A robot arm stands on a round steel pedestal, and this is the piece that ties the pedestal to a concrete floor. A tube of 490 mm outside diameter and 8 mm wall is welded upright on its middle. The floor takes M20 anchors, which must be reachable with a socket from outside the tube. The arm can put a tilting moment of 9,000 N m on the pedestal and a torque of 3,600 N m about its upright axis, in either direction. The floor space is 800 mm square, and the hall is washed down. 400 are needed a year.

The plate spreads a tilting moment and a twist over the anchors, so I want them on a wide circle. Eight on a 600 mm circle see at most 4 × 9,000 / (8 × 0.6) = 7,500 N of pull each, and 1,500 N of shear from the twist. The outside is 680 mm, which leaves 29 mm of steel beyond each hole and stays well inside the 800 mm space.

The holes are 22 mm for M20 anchors. Their edges lie 44 mm outside the tube, so a washer and a socket clear the weld. I use 20 mm S235: it welds without preheating, and it stays flat and stiff between tube and anchors. The outline and every hole are plain through cuts, so a laser makes the whole piece in one setting and nothing needs machining. There is a 120 mm hand hole in the middle.

CAD program (OpenSCAD, mm):

```openscad
// Floor plate.

$fn = 360;

PLATE_T = 20;
FLOOR_D = 680;
ANCHOR_PCD = 600;
ANCHOR_D = 22;
HAND_HOLE = 120;

module floor_plate_flat() {
    difference() {
        circle(d = FLOOR_D);
        for (k = [0:7])
            rotate(45 * k)
                translate([ANCHOR_PCD / 2, 0])
                    circle(d = ANCHOR_D);
        circle(d = HAND_HOLE);
    }
}

linear_extrude(height = PLATE_T)
    floor_plate_flat();
```
